Front half of a handheld tester's case, 70 x 86.5 mm, 6.5 mm corners, face 15 mm above the seam. Coordinates start at the case centre on the seam, y towards the output end.

- Rear half: a 1 mm lip, 1.2 mm in from the outside, stands 1.5 mm up. Its bosses end 3 mm up at (±27, ±33); 2.2 mm thread-forming screws project 7.5 mm beyond.
- End panels: 52 x 20.4 x 1.6 mm, centred on the seam, inner faces at y = ±39.15, visible.
- Meter: 48 x 29 mm bezel; snaps into 45.5 x 26.5 mm at (0, 19.9), through 2.2 mm.
- Label: 51.4 x 39.2 x 0.5 mm at (0, -15.1).
- Through the face: 9.5 mm knob cores at (±16, -10.7), 3 mm lamp at (0, -10.7), 6 mm button at (0, -23.8) with an 8 mm flange that stays inside.
- Circuit board: 62 mm wide, top 4.4 mm below the seam; hold it down at its 2.5 mm holes, (±27, -25), against 31 N each.

Dry indoor use; 10,000 yearly.

Most of the work is on the face, so the openings all run along the mould's pull and the part needs no slides. It is ABS with 2.2 mm walls.

A 52 x 70 mm recess, 0.8 mm deep, takes both label and bezel and leaves the label's edge 0.3 mm below the surface. The inside is stepped to match, which keeps the wall at the 2.2 mm that the meter's snaps need.

The knob holes are 10.4 mm, the lamp hole 3.4 mm. The button hole is 6.6 mm, which clears the button but stops its flange.

Bosses of 4.6 mm with 1.85 mm pilots take the screws. Two 1 mm ribs reach down past the seam onto the board. Around the board's hole each has about 3.5 mm² of contact, so 31 N gives 9 MPa.

The rim is cut back to a 1.05 mm skirt that covers the rear lip. End notches and channels show and trap the panels.

The part in CadQuery (millimetres):

```python
"""Front shell."""

import math

import cadquery as cq

WIDTH, OVERALL_LENGTH, PLUG_OUT = 70, 94, 7.5
LENGTH = OVERALL_LENGTH - PLUG_OUT
CORNER_R, SHOULDER_R = 6.5, 5
HALF = 15
WALL, RIB, DRAFT, RIB_DRAFT = 2.2, 1.2, 1, 0.6
LIP, LIP_H, LIP_PLAY, PLAY = 1, 1.5, 0.15, 0.1
RECESS, RECESS_R, RECESS_DEPTH = (52, 70), 1.2, 0.8
SCREW_X, BOSS_Y, POST_Y = 27, 33, 25
BOSSES = [(x, y) for x in (-SCREW_X, SCREW_X) for y in (-BOSS_Y, BOSS_Y)]
PILOT_D = 1.85
POST_D = 4.6
BOSS_RISE = 3
TIE_L = 7
CLAMP, CLAMP_X, CLAMP_INSET = (9, 1), 29.5, 3.7  # ribs of the front shell that hold the board down at its 2.5 mm holes
PANEL = (52, 20.4, 1.6)
PANEL_Y = 39.15
NOTCH, NOTCH_R, SEAT_X, WEB_L = (50, 17), 2, 13, 4
KNOB_X, KNOB_Y, START_Y = 16, -10.7, -23.8
KNOBS = [(-KNOB_X, KNOB_Y), (KNOB_X, KNOB_Y)]
KEY_R = 4.7
CAP_D = 6
LED_D = 3
FACE_HOLES = [(at, 2 * KEY_R + 1) for at in KNOBS] + [((0, KNOB_Y), LED_D + 0.4), ((0, START_Y), CAP_D + 0.6)]
METER_Y = 19.9
CUTOUT = (45.5, 26.5)
BOARD_T = 1.6
BOARD_Z = 9
BOARD_TOP = BOARD_Z + BOARD_T


def rounded(length, width, radius):
    """A rectangle with round corners."""
    return cq.Sketch().rect(length, width).vertices().fillet(radius)


def block(length, width, height, draft):
    """A sharp-cornered block on z = 0 whose sides lean out towards the top."""
    growth = 2 * height * math.tan(math.radians(draft))
    return (
        cq.Workplane("XY")
        .rect(length, width)
        .workplane(offset=height)
        .rect(length + growth, width + growth)
        .loft(ruled=True, combine=True)
    )


def ribs(places, z, length, width, height):
    """Equal ribs that stand on height z."""
    rib = block(length, width, height, RIB_DRAFT).val()
    return (
        cq.Workplane("XY", origin=(0, 0, z))
        .pushPoints(places)
        .eachpoint(lambda loc: rib.moved(loc), True)
        .combine()
    )


def hull(inset=0):
    """A shell's body, rim on z = 0, less an even skin."""
    return (
        cq.Workplane("XY")
        .placeSketch(rounded(WIDTH - 2 * inset, LENGTH - 2 * inset, CORNER_R - inset))
        .extrude(HALF - inset, taper=DRAFT)
        .faces(">Z")
        .edges()
        .fillet(SHOULDER_R - inset)
    )


def rim(outer, inner, height):
    """The band of the rim between two insets."""
    core = (
        cq.Workplane("XY")
        .placeSketch(rounded(WIDTH - 2 * inner, LENGTH - 2 * inner, CORNER_R - inner))
        .extrude(height)
    )
    return (
        cq.Workplane("XY")
        .placeSketch(rounded(WIDTH - 2 * outer, LENGTH - 2 * outer, CORNER_R - outer))
        .extrude(height)
        .cut(core)
    )


def tray():
    """What both shells share: the wall, a channel for the panel at each end, and ribs that tie the bosses"""
    back = PANEL_Y - 2 * PLAY - RIB / 2
    side = PANEL[0] / 2 + 3 * PLAY + RIB / 2
    web_y = back + WEB_L / 2
    tie_x = SCREW_X + TIE_L / 2
    channels = ribs([(0, -back), (0, back)], 0, 2 * side + RIB, RIB, HALF)
    webs = ribs([(x, y) for x in (-side, side) for y in (-web_y, web_y)], 0, RIB, WEB_L, HALF)
    seats = ribs(
        [(x, y) for x in (-SEAT_X, SEAT_X) for y in (-web_y, web_y)],
        PANEL[1] / 2 + 2 * PLAY, RIB, WEB_L, HALF / 2,
    )
    ties = ribs(
        [(x, y) for x in (-tie_x, tie_x) for y in (-BOSS_Y, BOSS_Y)],
        2 * BOSS_RISE, TIE_L, RIB, HALF,
    )
    inside = channels.union(webs).union(seats).union(ties).intersect(hull(WALL / 2))
    return hull().cut(hull(WALL)).union(inside)


def notches():
    """The windows in both ends through which the panels show."""
    window = cq.Sketch().trapezoid(*NOTCH, 90 - 3 * DRAFT).vertices(">Y").fillet(NOTCH_R)
    return (
        cq.Workplane("XZ")
        .workplane(offset=PANEL_Y - 2)
        .placeSketch(window)
        .extrude(8)
        .mirror("XZ", union=True)
    )


def face_recess():
    return (
        cq.Workplane("XY", origin=(0, 0, HALF - RECESS_DEPTH))
        .placeSketch(rounded(*RECESS, RECESS_R))
        .extrude(RECESS_DEPTH + 1, taper=-3 * DRAFT)
    )


def pilot_holes(places, z, floor):
    return (
        cq.Workplane("XY", origin=(0, 0, z))
        .pushPoints(places)
        .circle(PILOT_D / 2)
        .extrude(HALF - floor - z, taper=RIB_DRAFT)
    )


def board_clamps():
    """Two ribs from the side walls, which reach down inside the rear shell to the board"""
    room = block(WIDTH - 2 * CLAMP_INSET, LENGTH, -HALF, DRAFT).union(hull(WALL / 2))
    clamps = ribs(
        [(-CLAMP_X, -POST_Y), (CLAMP_X, -POST_Y)],
        BOARD_TOP - HALF, *CLAMP, 2 * HALF - BOARD_TOP,
    )
    return clamps.intersect(room)


shell = tray().union(board_clamps())

# the wall stays even under the recess
shell = shell.union(
    cq.Workplane("XY", origin=(0, 0, HALF - RECESS_DEPTH - WALL))
    .placeSketch(rounded(RECESS[0] - 1, RECESS[1] - 1, RECESS_R))
    .extrude(WALL / 2, taper=-45)
)

shell = shell.union(
    cq.Workplane("XY", origin=(0, 0, BOSS_RISE))
    .pushPoints(BOSSES)
    .circle(POST_D / 2)
    .extrude(HALF - BOSS_RISE - WALL / 2, taper=-RIB_DRAFT)
)
shell = shell.cut(pilot_holes(BOSSES, BOSS_RISE, WALL))
shell = shell.cut(rim(WALL - LIP - LIP_PLAY, WALL + PLAY, LIP_H + 2 * PLAY))
shell = shell.cut(notches()).cut(face_recess())

shell = shell.cut(
    cq.Workplane("XY", origin=(0, METER_Y, HALF))
    .rect(*CUTOUT)
    .extrude(-RECESS_DEPTH - WALL)
)
for (x, y), d in FACE_HOLES:
    shell = shell.cut(
        cq.Workplane("XY", origin=(x, y, HALF))
        .circle(d / 2)
        .extrude(-RECESS_DEPTH - WALL)
    )

result = shell
```
